A raised housing in the middle of a robot's deck tapers toward the leading end, and its wall there must close it from the deck at z 215 up to a fixed lid whose underside is at z 328, under which the wall slides in from the end. With x from the robot's middle and y across, the roof sheet that it is welded to has corners at (382, ±79) and (72, ±335); the neighbouring half of the housing ends at x 68. Two radio antennas, 36 mm pucks on M12 studs, go on the end face at y ±50, and a navigation scanner at x 436 on the centreline needs to see 115° to each side; 120 a year, indoors, touched by hand.

The wall follows the roof sheet, so it is one strip of 2 mm DC01 with two bends of about 50°: a narrow nose and two long slanted sides. It is laser-cut, bent to a 2 mm inner radius, welded and powder-coated.

It ends at z = 325, 3 mm under the lid, so that it slides in without scraping. Both ends are cut square to the slanted sheet: their inner edges stop 2 mm short of the other half, their outer edges 3.3 mm, and the seam is even from top to bottom.

The nose's outer face is at x = 384, and its corners are 80 mm from the centreline. From the scanner, 52 mm further out, they appear at 123° from straight ahead, outside the 115° asked. Beyond them the sides fall away.

The antennas' holes are 12.2 mm, at z = 305. A 36 mm puck then stays 2 mm below the wall's top. Outer edges are ground 0.3 mm.

CAD program (CadQuery, mm):

```python
"""Rear wall."""

import cadquery as cq

WIDTH = 680
SKIN = 2  # sheet of the cover, and the inner radius of its bends
SHEET_BREAK = 0.3  # cut edges of sheet and plate that a hand meets are broken so far before coating
DECK_Z = 215
HOUSING_Z = 330
UNDER_LID = HOUSING_Z - SKIN
WALL_TOP = UNDER_LID - 3
SEAM = 2
WAIST, NOSE_X, NOSE_Y = 68, 384, 79  # the housing: half its full-width part, its nose and half the nose's width
ANTENNA_Y, ANTENNA_Z = 50, 305

ROOM = [(NOSE_X - SKIN, NOSE_Y), (WAIST, WIDTH / 2 - SKIN)]  # a quarter of the housing's inside
SLANT = (cq.Vector(*ROOM[1]) - cq.Vector(*ROOM[0])).normalized()
SLANT_OUT = cq.Vector(SLANT.y, -SLANT.x)


def housing_wall(short=0):
    nose = (NOSE_X, NOSE_Y + SKIN * SLANT_OUT.y / (1 + SLANT_OUT.x))
    inner_end = cq.Vector(*ROOM[1]) + SLANT * (short / SLANT.x)
    outer_end = inner_end + SLANT_OUT * SKIN
    inner = [(inner_end.x, inner_end.y), ROOM[0]]
    outer = [nose, (outer_end.x, outer_end.y)]
    points = (
        inner
        + [(x, -y) for x, y in reversed(inner)]
        + [(x, -y) for x, y in reversed(outer)]
        + outer
    )
    return (
        cq.Workplane("XY", origin=(0, 0, DECK_Z))
        .polyline(points)
        .close()
        .extrude(WALL_TOP - DECK_Z)
        .edges("|Z and >>X[-2]")
        .fillet(SKIN)
        .edges("|Z and >X")
        .fillet(2 * SKIN)
    )


def break_wall(wall):
    """The outer edges of its top and its ends; the inner ones are welded, or lie in the seam."""
    # runs on from the nose along both slants
    return wall.edges("(>Z and >X) or (|Z and (>Y or <Y))").chamfer(SHEET_BREAK)


antenna_holes = (
    cq.Workplane("YZ", origin=(NOSE_X, 0, ANTENNA_Z))
    .pushPoints([(s * ANTENNA_Y, 0) for s in (-1, 1)])
    .circle(6.1)
    .extrude(-5)
)

wall = housing_wall(SEAM).cut(antenna_holes)

result = break_wall(wall)
```
